A mower's deck is raised by four bell cranks, each made of two equal plates with the linkage between them. One plate shape should serve all four cranks: 2,400 a year.

Positions are from the pivot's axis with the deck raised, x rearward and z up, in mm:

- Pivot: a tube 25 in outside diameter, which must turn with the plates.
- Deck hanger: 10 mm pin at (157.1, 65.1).
- Actuator: 10 mm pin at (-49.7, 120.1).
- Tie rod to the next crank: 10 mm pin at (-61.2, 147.8).

The plates' inner faces are 22 apart, and 6 mm is free outside each. A hood's wall stands at x = -86. The crank swings 45° to lower the deck.

Worst load: one corner of the deck is caught and both actuators stall, which puts 2,300 N on that hanger pin, 1,150 N a plate. Wet grass and grit get everywhere.

Each plate is an L with one arm to the deck and one lever for actuator and tie rod, at right angles. I cut it by laser from 5 mm S355, which fits the 6 mm of room. All three pin holes are in every plate, so one part number serves front and rear cranks, though the front ones leave a hole empty.

Both limbs are 36 mm wide with round ends. At stall, 1,150 N × 170 mm = 196 N m bends the plate at its pivot. Less the 25.2 mm hole, the section there is 5 × (36³ - 25.2³) / (6 × 36) = 710 mm³: 276 MPa, under the yield of 355 even with nothing counted for the tube. The inner corner, where the limbs meet, has a 40 mm radius to spread that stress. The tie rod's eye reaches x = -79, 7 mm from the hood.

The pivot hole is 25.2 mm, so the tube slides in and is welded. The pin holes are drilled to 10.1 mm after welding, so that they line up. Powder coat follows, with the holes masked.

The model, in CadQuery:

```python
"""Crank plate. Stands as with the deck up; the pivot is the origin."""

import math
import cadquery as cq

SWING = 45
ARM = 170
PUSH_LEVER = 130
TIE_LEVER = 160
CRANK_W = 36
CRANK_T = 5
PIVOT_TUBE_D = 25
PIN_HOLE = 10.1


def polar(r, angle, x=0, y=0):
    return x + r * math.cos(math.radians(angle)), y + r * math.sin(math.radians(angle))


r = CRANK_W / 2
corner_x, corner_z = polar(CRANK_W / math.sqrt(2), SWING / 2 + 45)

# Drawn with the arm along local x and the levers along local y
plate = (
    cq.Workplane("XZ")
    .transformed(rotate=(0, 0, SWING / 2))
    .moveTo(0, -r)
    .lineTo(ARM, -r)
    .threePointArc((ARM + r, 0), (ARM, r))
    .lineTo(r, r)
    .lineTo(r, TIE_LEVER)
    .threePointArc((0, TIE_LEVER + r), (-r, TIE_LEVER))
    .lineTo(-r, 0)
    .threePointArc(polar(r, 225), (0, -r))
    .close()
    .pushPoints([(0, 0)])
    .circle(PIVOT_TUBE_D / 2 + 0.1)
    .pushPoints([(ARM, 0), (0, PUSH_LEVER), (0, TIE_LEVER)])
    .circle(PIN_HOLE / 2)
    .extrude(CRANK_T / 2, both=True)
    .edges("|Y")
    .edges(cq.selectors.NearestToPointSelector((corner_x, 0, corner_z)))
    .fillet(40)
)

result = plate
```
